Front body of an RJ45 keystone jack; 2,000,000 a year. Depths from front face, heights from body's middle.

- Plug: port 11.9 x 6.8 mm, centred at -1.5; latch slot 6.3 stepping to 4.06; catches end at depth 2.4, plug stop at 8.45. Pull 50 N, push 20 N.
- Panel: opening 14.7 x 19.3, plate 1.5 to 1.6, front at depth 8.1; nose 14.5 x 16. Tool-free release.
- Eight springs at 1.02 pitch, 0.45 wide, folded at depth 3.3, sloping down rearward at 25°; free underside at height -0.13 at depth 8.45. Lift them 0.25.
- Spring carrier: 11.8 wide, heights 3.0 to 6.15, depths 10.5 to 17.0; enters from behind.
- Board: 14.0 x 16.4, centred at -0.5, front at depth 17.0; takes punch blows at heights ±6.5, where eight blade tails stand 0.5 out of its front, up to 6.3 either side of centre.
- Rear block: 16.6 x 20, meets at depth 18.0; side recesses 14.1 apart, 8.5 high; catches 0.4 proud, rear edge at 19.65.
- Indoors, V-0.

The plug, panel and inner unit fix most faces, so the free choices are the springing parts and the material. ABS V0, injection moulded, gives a latch in one piece with the body at low cost.

The latch arm is 10.2 mm wide and 0.95 mm thick at its root, with the hook 8.9 mm away. Bending the hook 0.8 mm strains the root 1.4%. A rib below ends the tip's travel at 1.2 mm. The opposite edge of the opening sits behind a fixed lug 1.4 mm deep.

A wall at the plug stop carries comb slots 0.6 mm wide. Their sloping ends lift the springs, and pointed teeth lead the tips in. Ledges above the port guide the carrier.

The board rests on strips 0.8 mm high above and 1.1 mm below, close to the punched rows. Two side arms, 8.3 mm high, reach back over the block; their barbs overlap its catches by 0.35 mm. Long faces have 0.5° draft.

The part in CadQuery (millimetres):

```python
"""Housing."""

from math import cos, radians, tan
import cadquery as cq

DRAFT = 0.5
WALL = 1.0
PLAY = 0.05
FIT = 0.2
BODY_W, BODY_H, BODY_R, SEAM = 16.6, 20.0, 1.0, 18.0
NOSE_W, NOSE_H, NOSE_R, NOSE_Y = 14.5, 16.0, 0.4, -0.8  # keystone face
PANEL_FRONT, PANEL_BACK = 8.1, 9.8  # keystone plate of 1.5 to 1.6
OPENING, PANEL_GRIP = 19.3, 0.2  # keystone opening 14.7 x 19.3, whose edge keeps the latch bent
SHOULDER, SHOULDER_R, CHEEK_AT, CHEEK_R, HEEL = 13.8, 5.0, 13.5, 3.0, 0.4
CHEEK = [(PANEL_BACK, 6.3), (PANEL_BACK, 4.0), (CHEEK_AT, 1.6), (CHEEK_AT, -3.6), (PANEL_BACK, -7.8)]
LATCH_W, LATCH_TIP, LATCH_RISE, TIP_T, ROOT_T = 10.2, 6.2, 0.5, 0.5, 0.95
HOOK_H, HOOK_LAND, HOOK_R = 0.6, 0.6, 0.15
LATCH_GAP, LATCH_ROOT, LATCH_R, ROOT_GAP = 0.5, 17.0, 0.3, 0.5  # slits and root of the latch
STOP_W, STOP_AT, LATCH_TRAVEL = 1.2, 5.6, 1.2  # a rib under the latch ends its travel before the lug can lift off
LUG_W, LUG_H, LUG_TIP, LUG_LAND = 11.4, 1.4, 4.6, 0.8
ARM_H, ARM_END = 8.3, 20.7
ARM_ROOT, BARB, BARB_AT, BARB_LAND, BARB_LEAD, WEDGE = 14.6, 0.4, 19.7, 0.3, 0.7, 0.1
PORT_W, PORT_H, PORT_Y, PORT_DEPTH = 11.9, 6.8, -1.5, 8.45
KEY_W, CATCH_W, KEY_STEP, KEY_D, CATCH_DEPTH, NOSE_ROOM = 6.3, 4.06, 1.5, 2.8, 2.4, 1.8
PITCH = 1.02
PIN_X = [(4.5 - pin) * PITCH for pin in range(1, 9)]
CEILING, SPRING_ROOM, RAIL_W, LEDGE_T, LAP = 6.2, 8.6, 1.35, 1.1, 0.4
COMB_T, COMB_SLOT, COMB_TOP, TOOTH_T, TOOTH_POINT = 1.2, 0.6, 1.1, 0.5, 0.3
BAY_W, BAY_H, BAY_Y, BAY_AT, BOARD_AT, SEAT = 14.2, 16.6, -0.5, 16.2, 17.0, 0.8
STRIP_T = 0.4
LEG_Y = 5.1
FOLD_AT = 3.5
FOLD_H = 2.7
BEAM_SLOPE = 25
PRELOAD = 0.25  # the springs are drawn free; the comb lifts them by this
NOSE_TOP = NOSE_Y + NOSE_H / 2
TIP_LOW, ROOT_LOW, HOOK_FOOT = BODY_H / 2 - TIP_T, BODY_H / 2 - ROOT_T, BODY_H / 2 + LATCH_RISE
LUG_FOOT = HOOK_FOOT - OPENING - PANEL_GRIP
HOOK_TOP, LUG_LOW = HOOK_FOOT + HOOK_H, LUG_FOOT - LUG_H
PORT_TOP, PORT_LOW = PORT_Y + PORT_H / 2, PORT_Y - PORT_H / 2
FLOOR = PORT_LOW - KEY_D
SLOPE = tan(radians(DRAFT))
SIDE = "ZY"  # sketches in (depth, height)
ON = (True, False)  # rectangles that stand on their origin


def rearward(depth, height=0):
    return cq.Workplane("XY", origin=(0, height, depth))


def forward(depth, height=0):
    return cq.Workplane(cq.Plane((0, height, depth), (-1, 0, 0), (0, 0, -1)))


def both_sides(half):
    """The corners of an outline that is symmetric about its y axis."""
    return half + [(-x, y) for x, y in half[::-1]]


def comb_floor(depth):
    """The height at which the comb holds the springs' beams."""
    slope = radians(BEAM_SLOPE)
    return LEG_Y - FOLD_H - (depth - FOLD_AT) * tan(slope) - STRIP_T / 2 / cos(slope) + PRELOAD


def port():
    """The room for the plug's body, and the stepped slot for its latch."""
    room = rearward(0, PORT_Y).rect(PORT_W + 2 * PLAY, PORT_H + 2 * PLAY).extrude(PORT_DEPTH, taper=DRAFT)
    key = rearward(0, PORT_LOW).rect(KEY_W, 2 * KEY_STEP).extrude(CATCH_DEPTH)
    catch = rearward(0, FLOOR).rect(CATCH_W, KEY_D, centered=ON).extrude(CATCH_DEPTH)
    return room.union(key).union(catch)


def board_bay():
    """Room for the tails and the board, and behind the side arms, whose walls are thinned to spring."""
    arm_room = (
        forward(BAY_AT)
        .rarray(BAY_W - RAIL_W, 1, 2, 1)
        .rect(RAIL_W, ARM_H + 2 * WALL)
        .extrude(BAY_AT - ARM_ROOT, taper=DRAFT)
    )
    tail_room = (
        rearward(BAY_AT, FLOOR)
        .rect(BAY_W, BAY_Y + BAY_H / 2 - SEAT - FLOOR, centered=ON)
        .extrude(BOARD_AT - BAY_AT)
    )
    board_room = rearward(BOARD_AT, BAY_Y).rect(BAY_W, BAY_H).extrude(SEAM - BOARD_AT)
    return board_room.union(tail_room).union(arm_room)


def panel_latch():
    """The arm on top: it rises to press on the edge of the panel's opening, and its hook stands in front of that edge."""
    top = BODY_H / 2
    latch = (
        cq.Workplane(SIDE)
        .polyline([
            (SEAM, top), (LATCH_ROOT, top), (PANEL_FRONT, HOOK_FOOT), (PANEL_FRONT, HOOK_TOP), (PANEL_FRONT - HOOK_LAND, HOOK_TOP),
            (LATCH_TIP, top), (LATCH_TIP, TIP_LOW), (LATCH_ROOT, ROOT_LOW), (LATCH_ROOT, NOSE_TOP), (SEAM, NOSE_TOP),
        ])
        .close()
        .extrude(LATCH_W / 2 + LATCH_GAP, both=True)
        .edges(cq.selectors.NearestToPointSelector((0, ROOT_LOW, LATCH_ROOT)))
        .fillet(LATCH_R)
        .edges("|X and >Y")
        .fillet(HOOK_R)
    )
    plan = (
        cq.Workplane("XZ")
        .polyline(both_sides([(LATCH_W / 2 - LATCH_ROOT * SLOPE, 0), (LATCH_W / 2, LATCH_ROOT), (LATCH_W, LATCH_ROOT), (LATCH_W, SEAM)]))
        .close()
        .extrude(BODY_H, both=True)
        .edges("|Y")
        .edges(cq.selectors.BoxSelector(
            (-LATCH_W / 2 - PLAY, -1, LATCH_ROOT - PLAY), (LATCH_W / 2 + PLAY, 1, LATCH_ROOT + PLAY)
        ))
        .fillet(LATCH_GAP - PLAY)
    )
    return latch.intersect(plan)


top = BODY_H / 2

# body, with a round shoulder, a panel stop at each corner, and a heel that is eased for tilting in
housing = (
    cq.Workplane(SIDE)
    .polyline([(SEAM, top), (SHOULDER, top), *CHEEK, (PANEL_BACK, HEEL - top), (PANEL_BACK + HEEL, -top), (SEAM, -top)])
    .close()
    .extrude(BODY_W / 2, both=True)
    .edges(cq.selectors.NearestToPointSelector((0, top, SHOULDER)))
    .fillet(SHOULDER_R)
    .edges("|X")
    .edges(cq.selectors.BoxSelector((-1, -top, CHEEK_AT - PLAY), (1, top, CHEEK_AT + PLAY)))
    .fillet(CHEEK_R)
)
draft = (
    cq.Workplane("XZ")
    .polyline(both_sides([(BODY_W / 2 - SEAM * SLOPE, 0), (BODY_W / 2, SEAM)]))
    .close()
    .extrude(BODY_H, both=True)
)
housing = (
    housing.intersect(draft)
    .edges()
    .filter(lambda e: abs(e.Center().x) > NOSE_W / 2 and abs(e.Center().y) > NOSE_H / 2 and e.Center().z > CHEEK_AT)
    .fillet(BODY_R)
)

# nose, panel latch with its stop rib, and lug with a seat for the opening's lower edge
grow = LATCH_ROOT * SLOPE
latch_room = (
    rearward(0, NOSE_TOP - grow)
    .rect(LATCH_W + 2 * LATCH_GAP + 2 * grow, top + 2 * grow, centered=ON)
    .extrude(LATCH_ROOT, taper=DRAFT)
)
grow = 2 * (BAY_AT - PANEL_FRONT) * SLOPE
nose = (
    forward(BAY_AT, NOSE_Y)
    .placeSketch(cq.Sketch().rect(NOSE_W + grow, NOSE_H + grow).vertices().fillet(NOSE_R))
    .extrude(BAY_AT, taper=DRAFT)
)
ramp = (
    cq.Workplane(SIDE)
    .polyline([(LATCH_ROOT, NOSE_TOP - LAP), (LATCH_ROOT, ROOT_LOW - ROOT_GAP), (CHEEK_AT, NOSE_TOP)])
    .close()
    .extrude(LATCH_W / 2 + 2 * LATCH_GAP, both=True)
)
stop = (
    rearward(STOP_AT, NOSE_TOP - LAP)
    .rect(STOP_W, TIP_LOW - LATCH_TRAVEL - NOSE_TOP + LAP, centered=ON)
    .workplane(offset=LATCH_ROOT - STOP_AT)
    .rect(STOP_W + 2 * (LATCH_ROOT - STOP_AT) * SLOPE, ROOT_LOW - ROOT_GAP - NOSE_TOP + LAP, centered=ON)
    .loft()
)
lug = (
    cq.Workplane(SIDE)
    .polyline([
        (PANEL_FRONT + LUG_LAND, FLOOR), (LUG_TIP, FLOOR), (PANEL_FRONT - LUG_LAND, LUG_LOW), (PANEL_FRONT, LUG_LOW),
        (PANEL_FRONT, LUG_FOOT), (PANEL_FRONT + LUG_LAND, LUG_FOOT),
    ])
    .close()
    .extrude(LUG_W / 2, both=True)
)
housing = housing.cut(latch_room).union(nose).union(panel_latch()).union(ramp).union(stop).union(lug)

# port: two rails and two ledges guide the plug, and the front wall catches its latch
cavity = (
    forward(BAY_AT, FLOOR)
    .rect(PORT_W, CEILING - FLOOR, centered=ON)
    .extrude(BAY_AT - CATCH_DEPTH, taper=DRAFT)
)
rails = (
    rearward(CATCH_DEPTH, FLOOR - LAP)
    .rarray(KEY_W + RAIL_W, 1, 2, 1)
    .rect(RAIL_W, PORT_LOW - FLOOR + 2 * LAP, centered=ON)
    .extrude(BAY_AT - CATCH_DEPTH, taper=DRAFT)
)
ledges = (
    rearward(CATCH_DEPTH, PORT_TOP - LAP)
    .rarray(SPRING_ROOM + 2 * WALL, 1, 2, 1)
    .rect(2 * WALL, LEDGE_T + LAP, centered=ON)
    .extrude(BAY_AT - CATCH_DEPTH, taper=DRAFT)
)
housing = housing.cut(cavity).union(rails).union(ledges).cut(port())

# comb: it stops the plug and preloads the beams, which its pointed teeth and flared cheeks lead in and keep apart
low, back = PORT_LOW + NOSE_ROOM, PORT_DEPTH + COMB_T
comb = (
    cq.Workplane(SIDE)
    .polyline([(PORT_DEPTH, low), (back, low), (back, comb_floor(back)), (PORT_DEPTH, comb_floor(PORT_DEPTH))])
    .close()
    .extrude(PORT_W / 2, both=True)
)
cheek = PIN_X[0] + COMB_SLOT / 2
spring_gap = (
    rearward(PORT_DEPTH, PORT_Y)
    .polyline(both_sides([(cheek, 0), (cheek, PORT_H / 2 - WALL), (SPRING_ROOM / 2, PORT_H / 2)]))
    .close()
    .extrude(COMB_T)
)
cheeks = rearward(PORT_DEPTH, PORT_Y).rect(PORT_W, PORT_H / 2, centered=ON).extrude(COMB_T).cut(spring_gap)
housing = housing.union(comb).union(cheeks)
half, height = (PITCH - COMB_SLOT) / 2, COMB_TOP - PORT_Y
tooth = (
    rearward(PORT_DEPTH, PORT_Y)
    .polyline(both_sides([(half, 0), (half, height - TOOTH_POINT), (half / 2, height)]))
    .close()
    .extrude(TOOTH_T)
)
for x in PIN_X[1:]:
    housing = housing.union(tooth.translate((x + PITCH / 2, 0, 0)))

# seat for the board, and side arms whose barbs hold the block over it
inner, outer, groove, catch = BAY_W / 2, BODY_W / 2, BAY_W / 2 + BARB, BARB_AT - WEDGE
arm = (
    cq.Workplane("XZ")
    .polyline([
        (inner, SEAM), (outer, SEAM), (outer, ARM_END), (outer - WALL, ARM_END), (inner, BARB_AT + BARB_LAND), (inner, BARB_AT),
        (groove, catch), (groove, catch - FIT), (inner, catch - FIT - BARB_LEAD),
    ])
    .close()
    .extrude(ARM_H / 2, both=True)
)
housing = housing.cut(board_bay()).union(arm).union(arm.mirror("YZ"))

result = housing
```
